- Closes the rear end of a robot's sheet-steel body and carries its switches and sockets. 100 a year.
- Datum: body centreline (y) and underside (z).
- Body: an open channel of 2 mm steel, 392 wide and 90 high, outer bend radius 4. Its top flanges are 25 wide and stop 2 mm short of its end.
- Panel fittings (y, z): M22 at (-92, 45) and (0, 45); M16 at (-135, 55), (50, 55) and (90, 55); M12 at (135, 55).
- M22 necks have a key at the bottom for the standard recess, 3.2 wide and 24.1 over hole and recess. The others have a flat 0.7 deep at the bottom.
- Deck: rests at z = 90 on a gasket lying 16 to 22 mm in from the wall's outer face. One M4 deck screw at y = 0, 11 mm in.
- Outdoors, IP64; hands push the stop button.

The wall must give the deck gasket an unbroken seat and keep six fittings from turning. It is 2 mm S235, like the body it is welded to, laser cut with one bend and powder coated with the body.

The plate covers the channel's end, 392 x 90, and its four corners are rounded to 4 mm to follow the channel's bends; square ones would stand 1.7 mm proud of them. The top is bent inward as a 25 mm flange. That carries the gasket, whose far edge is 22 mm in, and leaves room for the deck screw's clinch nut in a 5.4 mm hole. The flange is cut back to 342 mm so that it fits between the body's own flanges, and the corners can be welded shut. A bend over the full 392 mm would run on for 25 mm past each end of the flange, where a press brake has no flange to bear on and can't form it. So the bend stops with the flange, and beside it the plate stays flat up to z = 90, parted from the flange by a 1 mm slit down to z = 86, where the bend begins; the weld then fills the slits and the 2 mm gap to the body's flanges, and is ground flush for the gasket.

The panel holes are 0.3 mm over thread size. The two large ones have a notch and the rest a flat, all at the bottom, so no fitting turns when its nut is tightened. The laser cuts these shapes at no extra set-up.

The model, in CadQuery:

```python
"""Rear wall, as it stands on the robot: x rearward from the middle of the body, z from the ground, 110 below the body's underside."""

import cadquery as cq

tub_l, tub_w, tub_h, ground_gap = 576, 392, 90, 110
sheet_t, bend_r = 2, 2  # thickness, inner bend radius
rim_z = ground_gap + tub_h
flange_w = 25
slit_w = 1  # between the flange's bend and the plate's flat ends
panel = {"charge": (-135, 165, 16), "switch": (-92, 155, 22), "stop": (0, 155, 22), "release": (50, 165, 16), "data": (90, 165, 16), "antenna": (135, 165, 12)}  # y, z, thread in the rear wall
panel_play = 0.3
neck_flat = 0.7
notch_b = 3.2
notch_to = 24.1
clinch_d = 5.4
screw_x = 277


def neck(d, play=0):
    """Section of a panel fitting, or with play its hole: a nib or a flat toward +x keeps it from turning."""
    section = cq.Sketch().circle((d + play) / 2)
    if d == 22:
        nib = notch_to - (d + panel_play) / 2 - (panel_play - play)
        section = section.push([(nib / 2, 0)]).rect(nib, notch_b - (panel_play - play))
    else:
        section = section.push([((d + play) / 2 - neck_flat + d / 2, 0)]).rect(d, d, mode="s")
    return section.reset().clean()


holes = panel.values()

x, outer_r = tub_l / 2, sheet_t + bend_r
flange = (
    cq.Workplane("XZ")
    .moveTo(x, ground_gap)
    .lineTo(x, rim_z - outer_r)
    .tangentArcPoint((x - outer_r, rim_z), relative=False)
    .lineTo(x - flange_w, rim_z)
    .lineTo(x - flange_w, rim_z - sheet_t)
    .lineTo(x - outer_r, rim_z - sheet_t)
    .tangentArcPoint((x - sheet_t, rim_z - outer_r), relative=False)
    .lineTo(x - sheet_t, ground_gap)
    .close()
    .extrude(tub_w / 2 - flange_w, both=True)
)

# the plate, whose ends stay flat beside the bend
plate = (
    cq.Workplane("YZ", origin=(x, 0, ground_gap + tub_h / 2))
    .rect(tub_w, tub_h)
    .extrude(-sheet_t)
    .edges("|X")
    .fillet(outer_r)
)
gap = (
    cq.Workplane("YZ", origin=(x, 0, rim_z - outer_r / 2))
    .rect(tub_w - 2 * (flange_w - slit_w), outer_r)
    .extrude(-sheet_t)
)
part = plate.cut(gap).union(flange)

part = part.cut(cq.Workplane("XY", origin=(screw_x, 0, rim_z)).circle(clinch_d / 2).extrude(-sheet_t))
for y, z, d in holes:
    plane = cq.Plane(origin=(x, y, z), xDir=(0, 0, -1), normal=(1, 0, 0))
    part = part.cut(cq.Workplane(plane).placeSketch(neck(d, panel_play)).extrude(-sheet_t))

result = part
```
